The front of a mower's floating shell rests on this cross piece, which must move with the shell when it hits something. Datum: its own middle and underside, x to the tail, y to the right.

- Rubber mounts below at y = ±93, 25 mm in diameter, with M6 studs.
- Rubber seats for the shell above them, 30 mm in diameter. Each has a 5 mm peg, 10.5 mm from the stud, toward the tail and outward at 59° to x.
- Hall sensors 3 mm below, at y = ±50, each read a 6 × 3 mm magnet that moves with the piece.
- Fixed posts of 14 mm diameter at y = ±155 must stop it after 16 mm in any direction. Discs of 56 mm on the posts, 12 mm apart, limit it vertically; the lower one lies 2 mm below the datum.

A hard bump puts about 500 N on each post. Lifting the nose by the shell pulls up 100 N at each. Damp; 300 a year.

Everything lies in one plane, so a flat strip of 5 mm aluminium does the job, laser cut from 5052. Steel would draw the magnets' field away from the sensors.

The posts decide the ends. A 14 mm post with 16 mm of travel all round needs a 46 mm hole, and the 56 mm discs still overlap its edge to hold the bar down. I put 8 mm of metal round each hole, which makes eyes of 62 mm. Treated as a free ring pulled across by 500 N, an eye sees 0.318 × 500 × 27 = 4.3 N m, or about 80 MPa, half of the sheet's yield.

Between the eyes the bar is 40 mm wide, enough for the 30 mm seats. Lifting bends it by at most 100 N × 62 mm at the stud hole, about 45 MPa. Radii of 20 mm lead into the eyes.

The stud holes are 6.6 mm and the peg holes 5.2 mm. The magnets' 6.1 mm seats are drilled to size, and the magnets are glued in flush with the underside.

CAD program (build123d, mm):

```python
"""Mount bar. Floats on the bobbins with the shell. It carries the bump sensors' magnets, and its eyes meet the limit posts."""

import math
from build123d import *

CLEAR = {3: 3.4, 4: 4.5, 5: 5.5, 6: 6.6, 8: 9}  # clearance holes, ISO 273
PLAY = 0.2
MAGNET_D = 6
BUMP_TRAVEL = 16  # how far the bar shifts on its rubber bobbins before it meets the posts
DOME_Y = 93
DOME_UPHILL = 59
SEAT_PEG = (10.5, 5, 4)
MOUNT_T, MOUNT_W, MOUNT_EYE, BUMP_Y = 5, 40, 62, 50  # the bar on the bobbins
LIMIT_Y = 155
LIMIT_SLEEVE = (14, 34)


def polar(r, angle, x=0):
    return x + r * math.cos(math.radians(angle)), r * math.sin(math.radians(angle))


peg = polar(SEAT_PEG[0], DOME_UPHILL)
with BuildPart() as bar:
    with BuildSketch() as plan:
        Rectangle(MOUNT_W, 2 * LIMIT_Y)
        with Locations((0, -LIMIT_Y), (0, LIMIT_Y)):
            Circle(MOUNT_EYE / 2)
        fillet(plan.vertices().filter_by(lambda v: abs(abs(v.X) - MOUNT_W / 2) < 0.01), 20)
    extrude(amount=MOUNT_T)
    for x, y, d in ((0, LIMIT_Y, LIMIT_SLEEVE[0] + 2 * BUMP_TRAVEL), (0, DOME_Y, CLEAR[6]), (peg[0], DOME_Y + peg[1], SEAT_PEG[1] + PLAY), (0, BUMP_Y, MAGNET_D + 0.1)):
        with Locations((x, -y), (x, y)):
            Hole(d / 2)

result = bar.part
```
